Above a robot's lidar, a bar joins two posts and carries a pan-tilt head on top and a ball camera below. People will also lift by it. Datum: bar centre; s along, h up.

- Ends: corner pieces with square spigots, 15.4 mm wide and 23 mm long, whose shoulders stand 222 mm apart. One 3.5 mm tapping screw holds each, at s ±99, h 0, all from one side.
- Head mount: a saddle with tabs 20.3 mm apart, M3 through-screws at s −26 and 36, h 4.
- Camera holder: two halves clamped on faces 20 mm apart, M3 through-screws at s −11 and 1, h 0.
- Load: 200 N upward at the middle.
- Outdoors, wet. 40 a year.

Spigots inside and clamps outside call for a hollow square section, 20 mm outside and a little over 15.4 mm inside. Stock tube of 20 × 20 × 2 mm fits both and leaves 0.3 mm round each spigot.

Lifting bends it with 200 N × 222 mm / 4 = 11 N m. With the screw holes taken off, the section sees about 15 MPa, a small part of what 6063-T6 bears. A thinner wall would save a few grams and leave the spigots loose.

The tube is sawn to 222 mm, drilled in a jig and powder-coated against the weather. The M3 holes are 3.4 mm and pass both side walls at or near mid-height, where bending stress is lowest. The end holes are 3.8 mm and go through one wall only, so the tapping screws pass freely and bite in the corner pieces.

The model, in CadQuery:

```python
"""Crossbar."""

import cadquery as cq

TUBE = 20
TUBE_WALL = 2
BAR_HALF = 127
BAR_TOP = 502
CORNER_STUB = 16
BAR_L = 2 * (BAR_HALF - CORNER_STUB)
BAR_SCREW_S = BAR_L / 2 - 12
SENSOR_S = -5  # pan axis and ball camera along the crossbar
BALL_Z = 458
BALL_SCREWS = (6, 34)
MOUNT_TABS = (-21, 41)
MOUNT_SCREW_Z = -6
CLEAR = {2: 2.4, 2.5: 2.9, 3: 3.4, 4: 4.5, 5: 5.5, 8: 8.5}
TAPPING_CLEAR = 3.8


def square_tube(length):
    bore = TUBE - 2 * TUBE_WALL
    return (
        cq.Workplane("XY")
        .box(length, TUBE, TUBE)
        .edges("|X")
        .fillet(1)
        .cut(cq.Workplane("XY").box(length, bore, bore))
    )


# (x, z) of the screws that pass through both side walls
BAR_HOLES = ([(SENSOR_S + x, TUBE / 2 + MOUNT_SCREW_Z) for x in MOUNT_TABS]
             + [(SENSOR_S + x * BALL_SCREWS[0], BALL_Z + BALL_SCREWS[1] - BAR_TOP + TUBE / 2) for x in (-1, 1)])

bar = (
    square_tube(BAR_L)
    .copyWorkplane(cq.Workplane("XZ", origin=(0, -TUBE / 2, 0)))
    .pushPoints(BAR_HOLES)
    .hole(CLEAR[3])
    # end screws, through the +Y wall only
    .copyWorkplane(cq.Workplane("ZX", origin=(0, TUBE / 2, 0)))
    .pushPoints([(0, s * BAR_SCREW_S) for s in (-1, 1)])
    .hole(TAPPING_CLEAR, TUBE_WALL)
)

result = bar
```
